A robot's footboard and upper base cover; 1,500 a year. Datum: the floor midway between two wheel guards, y to the rear. A steel chassis plate has its top at z = 60.5 and takes screws from below at (±30, -132), (±103, -118), (±97, 54) and (±55, 122). The lower cover meets this one at z = 76, a front strip at 93, with screws at (±62, -200) and (±145, -135); a switch panel behind needs 96 mm in width. Two moulded feet stand at z = 105, with screws at x ±74, y -66 and -22. It is lowered over two 20 mm square tubes at (±70, 30), with cables on their front. A 22 mm post leaves at (0, -177), leaning 5° forward. The guards fill the sides beyond x ±117, for y within ±116. A 16 mm stop button at (15, 114) takes a 100 N blow. A badge on top, at (0, -108), needs a recess 22 × 64 mm and 0.6 mm deep. A foot anywhere on top: 250 N.

A foot weighs on a broad, thin cover, so the chassis should carry it and the cover only spread it. I mould it in ABS with a 3 mm wall and drafted sides.

Eight posts take the screws from below. Fourteen more, 8 mm outside with a 5 mm bore, simply stand on the plate; two flank the stop button. If one post took the whole 250 N, it would see 250 / 30.6 = 8 MPa. The hollow posts avoid thick lumps that would sink the surface.

Bays at both sides clear the guards. Openings of 36 × 46 mm let the cover drop over the tubes and their cables, and the feet's screws pass through holes between posts.

In front the skin rises to a drafted horn that closes round the leaning post, and a hollow ridge 38 mm wide runs back from it, which also stiffens the middle. A rebate in the rim takes the lower cover's tongue.

The part in build123d (millimetres):

```python
"""Deck."""

import math
from collections import namedtuple
from functools import cache
from build123d import *

BASE_WALL = 3
DRAFT, END_DRAFT, PIN_DRAFT, PILOT_DRAFT = 1.5, 0.8, 0.6, 0.5  # show faces; ends of shells; bosses and ribs; cored holes
RIB = 1.5
LIP_H = 2
LIP_PLAY = 0.15
Tapper = namedtuple("Tapper", "d pilot clear boss well")
ST29 = Tapper(2.9, 2.3, 3.2, 6.5, 7)
ST35 = Tapper(3.5, 2.8, 3.9, 7, 8)
ST48 = Tapper(4.8, 3.9, 5.2, 9, 11)
FRONT = -1
BACK = 1
ABOVE = 1
SIDES = (1, -1)  # left, right
BASE_HALF, BASE_FRONT, BASE_REAR, BASE_BOW = 157, -215, 150, 800
BASE_FRONT_R, BASE_REAR_R = 45, 55
SEAM_Z = 76
STRIP_Z = 93
DECK_Z = 105
DECK_EDGE_R = 7
PAN_INSET = 1
BASE_LIP = 1.8  # the pan's tongue, inside deck and strip
BAY_X, BAY_Y, BAY_R = 116, 117.5, 8  # the bays that take the wheel guards
RIDGE = [(-178, 11, 36, 36, 3, 3), (-160, 17, 41, 41, 3.5, 3.5), (-130, 19, 42, 42, 4, 4), (-70, 19, 39, 39, 4, 4), (0, 19, 33, 33, 4, 4), (85, 19, 20, 20, 4, 4)]
RIDGE_Z, RIDGE_END = 100, 18
PATCH_Y, PATCH, PATCH_DEEP = -108, (22, 64), 0.6
HORN = [(99, 62, 20, 30, 2.6, 2.6), (106, 54, 19.5, 29, 2.6, 2.6), (116, 41, 18.7, 26, 2.5, 2.5), (131, 27, 17.5, 22, 2.3, 2.3), (151, 18.5, 16, 17.5, 2.1, 2.1), (174, 14.5, 14.5, 14.5, 2, 2)]
DECK_SCREWS = [(s * x, y) for x, y in ((30, -132), (103, -118), (97, 54), (55, 122)) for s in SIDES]
DECK_PROPS = [(s * x, y) for x, y in ((78, -186), (106, -186), (126, -138), (70, -85), (66, -40), (100, 116)) for s in SIDES]  # hollow posts that stand on the chassis
PROP_D, PROP_BORE = 8, 5
STOP_X, STOP_Y, STOP_HOLE = 15, 114, 16.2  # the 16 mm stop button stands on the deck's tail and is pressed downward, between the robot's drive wheels and the two rollers behind them that keep it from tipping back
STOP_PROPS = [(STOP_X + x, STOP_Y + y) for x, y in ((0, -22), (-21, 10))]  # take a blow on it to the chassis
STRIP_SCREWS = [(s * x, y) for x, y in ((62, -200), (145, -135)) for s in SIDES]
DECK_HATCH = (36, 46, 21)  # under each foot: width, length, y
PANEL_HALF, PANEL_WINDOW = 48, (64, 96)  # rear window for switch, sonar and jack
LEG_X = 70
HIP_Z = 528
FOOT_X = 74
FOOT_Y = -14
FOOT_SCREWS = [(0, -52), (0, -8)]
SHOULDER_Z = 220
ARM_PITCH = 45
ARM_L = 304
ARM_RUN = ARM_L * math.cos(math.radians(ARM_PITCH))
BAR_Y, BAR_Z = -ARM_RUN, HIP_Z + SHOULDER_Z - ARM_RUN
POST_LEAN = 5
PLATE_Z = 58
PLATE_T = 2.5
PLATE_TOP = PLATE_Z + PLATE_T
X, Y, Z = Vector(1, 0, 0), Vector(0, 1, 0), Vector(0, 0, 1)


def tan(angle):
    return math.tan(math.radians(angle))


def sin(angle):
    return math.sin(math.radians(angle))


def cos(angle):
    return math.cos(math.radians(angle))


def post_y(z):
    return BAR_Y + (BAR_Z - z) * tan(POST_LEAN)


def oval(w, h, n, _):
    """Half a superellipse, from +w over the crown to -w."""
    return [(w * math.copysign(abs(cos(a)) ** (2 / n), cos(a)) * (a != 90), h * abs(sin(a)) ** (2 / n) * (a % 180 > 0)) for a in (0, 3, 10, 20, 32, 45, 58, 70, 80, 90, 100, 110, 122, 135, 148, 160, 170, 177, 180)]


def shield(w, h, across, deep):
    """Straight flanks, elliptic corners and a flat front."""
    flank = [(w, (h - deep) * k / 3) for k in range(3)]
    corner = [(w - across * (1 - cos(a)), h - deep * (1 - sin(a))) for a in range(0, 91, 18)]
    quarter = [*flank, *corner, ((w - across) * 0.8, h)]
    return [*quarter, (0, h), *((-y, z) for y, z in reversed(quarter))]


def smooth(points):
    spans = len(points) - 3
    return Edge.make_bspline(points, [0] * 3 + list(range(spans + 1)) + [spans] * 3, 3)


def rounded(row, depth, how):
    """Rows that close an end over depth, as a "dome" or "flat" with an edge of that radius."""
    x, w, front, back, *rest = row
    rises = (0.08, 0.2, 0.3, 0.4, 0.5, 0.6, 0.7, 0.8, 0.87, 0.93, 0.97, 0.99, 1) if how == "dome" else (0.25, 0.5, 0.7, 0.87, 0.97, 1)
    return [(x + depth * (1 - math.sqrt(1 - f * f)), *(v * f if how == "dome" else v - abs(depth) * (1 - f) for v in (w, front, back)), *rest) for f in rises]


def evenly(rows, step):
    """Rows at even steps, on curves that pass through the given ones and never overshoot them."""
    steps = [math.hypot(b[0] - a[0], max(abs(v - u) for u, v in zip(a[1:4], b[1:4]))) for a, b in zip(rows, rows[1:])]
    rates = [[(v - u) / h for u, v in zip(a, b)] for a, b, h in zip(rows, rows[1:], steps)]
    slopes = [rates[0], *([2 * p * q / (p + q) if p * q > 0 else 0 for p, q in zip(a, b)] for a, b in zip(rates, rates[1:])), rates[-1]]
    out, count = [], max(round(sum(steps) / step), 8)
    for i in range(count + 1):
        s, k = i * sum(steps) / count, 0
        while k < len(steps) - 1 and s > steps[k]:
            s, k = s - steps[k], k + 1
        t, h = s / steps[k], steps[k]
        out.append([(1 + 2 * t) * (1 - t) ** 2 * a + t * (1 - t) ** 2 * h * p + t * t * (3 - 2 * t) * b + t * t * (t - 1) * h * q for a, b, p, q in zip(rows[k], rows[k + 1], slopes[k], slopes[k + 1])])
    return out


def skin(rows, side, wall=0.0, start=None, end=None, at=Plane.XY, shape=oval, step=6):
    """A smooth solid along X through rows (x, half width, front, back, two numbers for shape, side shift), set in by wall.
    side: the half in front (-Z) or behind (+Z), drafted from the parting, or 0 for the whole. start, end: (depth, "dome" or "flat"), or open."""
    rows = [(*r, 0)[:7] for r in rows]
    near = lambda k: (rows[max(k - 1, 0)], rows[min(k + 1, len(rows) - 1)])
    slant = lambda k, i: math.hypot(1, (near(k)[1][i] - near(k)[0][i]) / (near(k)[1][0] - near(k)[0][0]))
    rows = [(r[0], *(r[i] - wall * slant(k, i) for i in (1, 2, 3)), *(v - wall * (shape is shield) for v in r[4:6]), r[6]) for k, r in enumerate(rows)]
    for way, how in ((1, start), (-1, end)):
        first, *rest = rows[::way]
        if how:
            rows = (rounded((first[0] + way * wall, *first[1:]), way * max(how[0] - wall, 1), how[1]) + rest)[::way]
    rows = evenly(rows, step)
    past, wires = (wall > 0) * abs(side), []
    for k, (x, w, front, back, a, b, shift) in enumerate(rows):
        tilt = tan(END_DRAFT) * abs(side) * (1 - 2 * (x - rows[0][0]) / (rows[-1][0] - rows[0][0]))
        edges = []
        for way in (side,) if side else (FRONT, BACK):
            h = (front if way < 0 else back) + past
            lean = min(abs(side) * tan(DRAFT) * min(slant(k, 1), 3) * h / w, 0.5)
            points = shape(w, h, *((b, a) if way > 0 and shape is oval else (a, b)))
            edges.append(smooth([Vector(x + tilt * (z - past), shift + y * (1 - lean * z / h), way * (z - past)) for y, z in points]))
        wires.append(at * Wire([*edges, Edge.make_line(edges[0] @ 1, edges[0] @ 0)] if side else edges))
    loft = Solid.make_loft(wires)
    if not side:
        return loft
    parting = min(loft.faces(), key=lambda f: side * at.to_local_coords(f.position_at(0.5, 0.5)).Z)
    return Solid(Shell([Face(f.outer_wire()) if f.is_same(parting) else f for f in loft.faces()])).fix()


def standing(x=0, y=0):
    """Stations run up, widths along x, depths along y."""
    return Plane((x, y, 0), x_dir=Z, z_dir=Y)


def behind(at, normal, size=700):
    """All that lies behind a plane."""
    return Solid.extrude(Face.make_rect(2 * size, 2 * size, Plane(at, z_dir=normal)), Vector(normal).normalized() * -size)


def rod(at, way, d, length, draft=0.0):
    plane = Plane(at, z_dir=way)
    return Solid.make_cone(d / 2, d / 2 + length * tan(draft), length, plane) if draft else Solid.make_cylinder(d / 2, length, plane)


def reach(room, at, way):
    """How far the wall of a room lies from a point."""
    return max((p - Vector(at)).dot(way) for p, _ in room.find_intersection_points(Axis(at, way)))


def bosses(room, seats, way, screw):
    """Posts from the seats to the wall, and their pilot holes, cored down to the wall or ten diameters deep."""
    lengths = [reach(room, at, way) for at in seats]
    posts = [rod(at, way, screw.boss, length + 25, PIN_DRAFT) for at, length in zip(seats, lengths)]
    return posts, [rod(at, way, screw.pilot, min(length - 0.5, 10 * screw.pilot), -PILOT_DRAFT) for at, length in zip(seats, lengths)]


def wedge(at, way, across, width, thick, length, draft=PIN_DRAFT):
    """A rib or a notch's steel: width x thick at its tip, growing with its draft."""
    grow = length * tan(draft)
    plane = Plane(at, x_dir=across, z_dir=way.cross(across) * -1)
    block = Solid.make_wedge(width, length, thick, -grow, -grow, width + grow, thick + grow)
    return plane * block.translate((-width / 2, 0, -thick / 2))


def drafted(sketch, z, height, draft):
    with BuildPart() as block:
        extrude(Pos(0, 0, z) * sketch, abs(height), dir=(0, 0, math.copysign(1, height)), taper=draft)
    return block.part


def eased(block, end, radius):
    with BuildPart() as part:
        add(block)
        fillet(part.edges().group_by(Axis.Z)[end], radius)
    return part.part


def plan_band(plan, wall, width, z=0):
    """A closed strip on the inner side of a wall that follows a plan."""
    with BuildSketch(Plane.XY.offset(z)) as band:
        add(plan(wall - width))
        add(plan(wall + 0.8), mode=Mode.SUBTRACT)
    return band.sketch.faces()


def rebates(bands, way):
    return [Solid.extrude(band.translate(-way), way * (1 + LIP_H + 2 * LIP_PLAY)) for band in bands]


def base_plan(inset):
    with BuildSketch() as plan:
        with Locations((0, BASE_REAR - inset)):
            Rectangle(2 * (BASE_HALF - inset), 500, align=(Align.CENTER, Align.MAX))
        with Locations((0, BASE_FRONT + BASE_BOW)):
            Circle(BASE_BOW - inset, mode=Mode.INTERSECT)
        fillet(plan.vertices().filter_by(lambda v: v.Y < 0), BASE_FRONT_R - inset)
        fillet(plan.vertices().filter_by(lambda v: v.Y > 0), BASE_REAR_R - inset)
    return plan.sketch


def bays(z, height, draft, wall=0.0):
    with BuildSketch() as plan:
        with Locations(*((s * (BAY_X + 30), 0) for s in SIDES)):
            RectangleRounded(60 + 2 * wall, 2 * (BAY_Y + wall), BAY_R + wall)
    return drafted(plan.sketch, z, height, draft)


def ridge(wall):
    return skin(RIDGE, ABOVE, wall, None, (RIDGE_END, "dome"), Plane((0, 0, RIDGE_Z), x_dir=Y, z_dir=Z), step=8)


@cache
def deck_form(wall=0.0):
    with BuildPart() as form:
        add(eased(drafted(base_plan(wall), SEAM_Z, DECK_Z - SEAM_Z - wall, 2), -1, DECK_EDGE_R - wall))
        add(skin(HORN, 0, wall, at=standing(0, post_y(HORN[-1][0]))))
        add(ridge(wall))
    return form.part


def deck_notches():
    """The wheel bays, the front strip's place and the rear window."""
    strip = wedge((0, -170, STRIP_Z), -Z, X, 2 * BASE_HALF + 10, 120, STRIP_Z - SEAM_Z + 1, 2)
    return [bays(SEAM_Z - 1, DECK_Z - SEAM_Z + 3, 1), strip, wedge((0, BASE_REAR - 1, PANEL_WINDOW[1]), -Z, X, 2 * PANEL_HALF, 8, PANEL_WINDOW[1] - SEAM_Z + 1, 2)]


def foot_seats():
    return [(s * FOOT_X + x, FOOT_Y + y) for s in SIDES for x, y in FOOT_SCREWS]


def base_rebate():
    return rebates(plan_band(base_plan, PAN_INSET + BASE_WALL, BASE_LIP + LIP_PLAY, SEAM_Z), Z)


room = deck_form(BASE_WALL)
posts, pilots = bosses(room, [(x, y, PLATE_TOP) for x, y in DECK_SCREWS], Z, ST48)
strip_posts, strip_pilots = bosses(room, [(x, y, STRIP_Z) for x, y in STRIP_SCREWS], Z, ST29)
props = [rod((x, y, PLATE_TOP), Z, PROP_D, DECK_Z - PLATE_TOP, PIN_DRAFT).cut(rod((x, y, PLATE_TOP), Z, PROP_BORE, DECK_Z - BASE_WALL - PLATE_TOP, -PILOT_DRAFT)) for x, y in DECK_PROPS + STOP_PROPS]
ribs = [wedge((s * 68, y, DECK_Z - 11), Z, X, 84, RIB, 9) for y in (-118, 90) for s in SIDES]
with BuildPart() as deck:
    add(deck_form())
    add(room, mode=Mode.SUBTRACT)
    with BuildSketch(Plane.XY.offset(DECK_Z + 20)), Locations((0, PATCH_Y)):
        SlotOverall(PATCH[1], PATCH[0], rotation=90)
    add(extrude(amount=30, mode=Mode.PRIVATE).cut(ridge(PATCH_DEEP)), mode=Mode.SUBTRACT)  # the badge's recess
    add(deck_notches(), mode=Mode.SUBTRACT)
    add(base_rebate(), mode=Mode.SUBTRACT)
    add([post & behind((0, 0, DECK_Z - 2), Z) for post in posts + strip_posts + props] + ribs)
    with BuildSketch(Plane.XY.offset(DECK_Z)):
        with Locations(*((s * LEG_X, DECK_HATCH[2]) for s in SIDES)):
            RectangleRounded(*DECK_HATCH[:2], 4)
        with Locations(*foot_seats()):
            Circle(ST35.clear / 2)
        with Locations((STOP_X, STOP_Y)):
            Circle(STOP_HOLE / 2)
    extrude(amount=-BASE_WALL, mode=Mode.SUBTRACT)
    add([*pilots, *strip_pilots], mode=Mode.SUBTRACT)

result = deck.part
```
